A car charger's box hangs in front of a steel post. Design the post. x counts from its middle, z from the ground, y back from its front plane, in mm.

- It stands on a 6 mm steel base plate, which ends at y 150; anchor bolts stand at x ±180.
- Two rails bolt to the front, each with three M8 at x -60, 0 and 60, at z 680 and 1,040.
- A sleeve 72 x 100 with corners of 14 is pushed out through the front at x 46, z 560. Two M4 studs, 59 above and below its middle, hold it.
- A 26 mm supply cable rises inside at x 30, y 92.5. A fitter must reach it, the sleeve and their fixings along the whole height, then close the post.
- Load: a 50 kg box with its centre 90 ahead of the front plane, and 500 N pushed level at z 1,144.
- The top stays below z 1,144. Outdoors; 2,000 a year.

A closed tube would be stiff, but the fitter has to work inside it, so I fold a channel that is open to the back: 185 wide, 120 deep, with 25 mm lips turned in. It is 2 mm S235, laser-cut, folded, 1,092 long and welded to the base plate.

The push and the box's weight give about 640 Nm at the foot. The section modulus is about 22 cm³ beside the lip holes, so the stress stays below 30 MPa. An open channel resists twist poorly; that part of the load needs a test.

All holes are cut flat. Six of 10.5 mm locate M8 weld nuts, as no spanner should be needed behind the rails. The sleeve's opening is 73 x 101, half a millimetre clear all round. Eight 6.4 mm holes in the lips, in four pairs 325 mm apart, take press-in M5 nuts for a back cover.

The part in FreeCAD (millimetres):

```python
"""Post."""

import FreeCAD as App
import Part
from FreeCAD import Vector

STOUT = 2
LIP_R = 14
INLET_AT = (46, -277)  # the cable's inlet in the box, from the box's middle; the post uses only its x
FOOT_T = 6
POST_W, POST_R = 185, 5
POST_D, POST_LIP, POST_TOP = 120, 25, 1098
HANGER_ZS = (1040, 680)
HANGER_BOLT_XS = (-60, 0, 60)
POST_SCREWS = [(x, z) for x in (-79, 79) for z in (80, 405, 730, 1055)]
THROAT_AT = (INLET_AT[0], 560)
THROAT_W = 72
THROAT_H = 100
THROAT_STUDS = [(0, 59), (0, -59)]
CLINCH = {3: (4.2, 6.3, 1.5), 4: (5.4, 7.9, 2), 5: (6.4, 8.7, 2), 6: (8.7, 11, 4)}  # hole, body, height
STUD_D = 4
WELD_NUT_PILOT = 10.5

Y = Vector(0, 1, 0)
Z = Vector(0, 0, 1)


def rounded_box(length, width, height, corner, axis, radius):
    """A box whose four edges along axis are rounded."""
    box = Part.makeBox(length, width, height, corner)
    edges = [e for e in box.Edges if abs(e.tangentAt(e.FirstParameter).dot(axis)) > 0.99]
    return box.makeFillet(radius, edges)


def hole(diameter, x, y, z):
    """A cutter through one wall, from depth y back."""
    return Part.makeCylinder(diameter / 2, STOUT, Vector(x, y, z), Y)


lip, height = POST_W / 2 - POST_LIP, POST_TOP - FOOT_T
post = rounded_box(POST_W, POST_D, height, Vector(-POST_W / 2, 0, FOOT_T), Z, POST_R)
inside = rounded_box(POST_W - 2 * STOUT, POST_D - 2 * STOUT, height,
                     Vector(-POST_W / 2 + STOUT, STOUT, FOOT_T), Z, POST_R - STOUT)
mouth = Part.makeBox(2 * lip, POST_D / 2, height, Vector(-lip, POST_D / 2, FOOT_T))
post = post.cut(inside).cut(mouth)

cutters = [hole(WELD_NUT_PILOT, x, 0, z) for x in HANGER_BOLT_XS for z in HANGER_ZS]
throat_x, throat_z = THROAT_AT
cutters.append(rounded_box(THROAT_W + 1, STOUT, THROAT_H + 1,
                           Vector(throat_x - (THROAT_W + 1) / 2, 0, throat_z - (THROAT_H + 1) / 2),
                           Y, LIP_R + 0.5))  # the supply passes to the box
cutters += [hole(STUD_D, throat_x + x, 0, throat_z + z) for x, z in THROAT_STUDS]
cutters += [hole(CLINCH[5][0], x, POST_D - STOUT, z) for x, z in POST_SCREWS]
post = post.cut(cutters).removeSplitter()

result = post
Part.show(result)
```
